A small gearmotor drives an automaton, and this part holds it down on a flat beech block. It is also the stop that catches a hand's weight.

Datum: the shaft axis at the gearbox's front face.

- The block's top is 8 mm below the axis.
- Gearbox: 12 wide, 10 high, 9 mm long, with a 4 mm bush in front. The motor behind it has the same width and height but rounded sides.
- Rubber under the motor pushes it upward. It must not creep forward or back.
- A crank 15 mm across turns from 4 mm ahead of the datum.
- A sliding yoke comes down to 8.5 mm above the axis in running. It must be stopped 0.5 mm lower and held there under 100 N, centred 3.5 mm behind the datum. The yoke covers the stop to 9.5 mm behind the datum.
- Room on the block: 32 mm wide, and from 3 mm ahead of the datum, where a pin stands, to 16.5 mm behind it.
- 300 a year.

One saddle does both jobs: its inside holds the motor and its top is the stop.

The top is 8 mm above the axis and the gearbox ends at 5 mm, so the roof is 3 mm thick. It spans 12.3 mm. With 100 N in the middle, over the 11.5 mm that the yoke covers, it sees 100 × 12.3 / 4 / 17.3 = 18 MPa, which PA12 carries.

The rubber presses the gearbox against this roof. A 2 mm lip in front stops it from creeping forward and leaves 2 mm to the crank. A slot in the lip clears the bush. Behind the gearbox the inside changes to the motor's rounded shape, and the two shoulders left there stop it from moving back, with 0.3 mm of play.

The feet are 3.5 mm thick and 29 mm across, each with one screw hole. A mould costs too much for 300 a year, and a milling cutter would leave round corners where the gearbox needs square ones, so the bracket is sintered in nylon.

CAD program (CadQuery, mm):

```python
"""Motor bracket. A saddle that holds the gearbox between a lip in front and two shoulders behind; its top is the yoke's stop.

The origin is the shaft axis at the gearbox's front face; y is up and z forward. CRANK_Z, ARM_Z and PEDESTAL_TOP are heights
from the table: of the shaft axis, of the yoke's underside at its lowest in running, and of the block's top.
"""

import cadquery as cq

PAN_CLEAR = 2.4
CRANK_Z = 35
CRANK_D = 15
ARM_Z = 43.5
STOP_GAP = 0.5  # under a hand the yoke lands on the bracket so far below its lowest place in running
MOTOR_W = 12
MOTOR_H = 10
GEARBOX_L = 9
BUSH_D = 4
BRACKET_L, BRACKET_W, BRACKET_WALL, BRACKET_FOOT, BRACKET_LIP, BRACKET_PLAY, BRACKET_SCREW_X = 14, 29, 2.5, 3.5, 2, 0.3, 11.2
PEDESTAL_TOP = CRANK_Z - CRANK_D / 2 - STOP_GAP
SIDES = (1, -1)  # right, left

base, on_base = PEDESTAL_TOP - CRANK_Z, (True, False)
front = cq.Workplane("XY", origin=(0, base, BRACKET_LIP))
face = cq.Workplane("XY", origin=(0, base, 0))

foot = front.rect(BRACKET_W, BRACKET_FOOT, centered=on_base).extrude(-BRACKET_L - BRACKET_LIP)
gearbox = face.rect(MOTOR_W + BRACKET_PLAY, MOTOR_H / 2 - base, centered=on_base).extrude(-GEARBOX_L - BRACKET_PLAY)
motor_slot = MOTOR_W + BRACKET_PLAY
motor = (
    face.slot2D(-2 * base + motor_slot, motor_slot, 90)
    .extrude(-BRACKET_L)
    .cut(
        cq.Workplane("XY", origin=(0, MOTOR_H / 2, 0))
        .rect(BRACKET_W, BRACKET_WALL, centered=on_base)
        .extrude(-BRACKET_L)
    )
)
bush_slot = BUSH_D + 2 * BRACKET_PLAY
bush = face.slot2D(-2 * base + bush_slot, bush_slot, 90).extrude(BRACKET_LIP)

bracket = (
    front.rect(MOTOR_W + 2 * BRACKET_WALL, ARM_Z - STOP_GAP - PEDESTAL_TOP, centered=on_base)
    .extrude(-BRACKET_L - BRACKET_LIP)
    .edges("|Z and >Y")
    .fillet(BRACKET_WALL)
    .union(foot)
    .cut(gearbox)
    .cut(motor)
    .cut(bush)
    .copyWorkplane(cq.Workplane("XZ", origin=(0, base, -BRACKET_L / 2)))
    .pushPoints([(s * BRACKET_SCREW_X, 0) for s in SIDES])
    .hole(PAN_CLEAR)
)

result = bracket
```
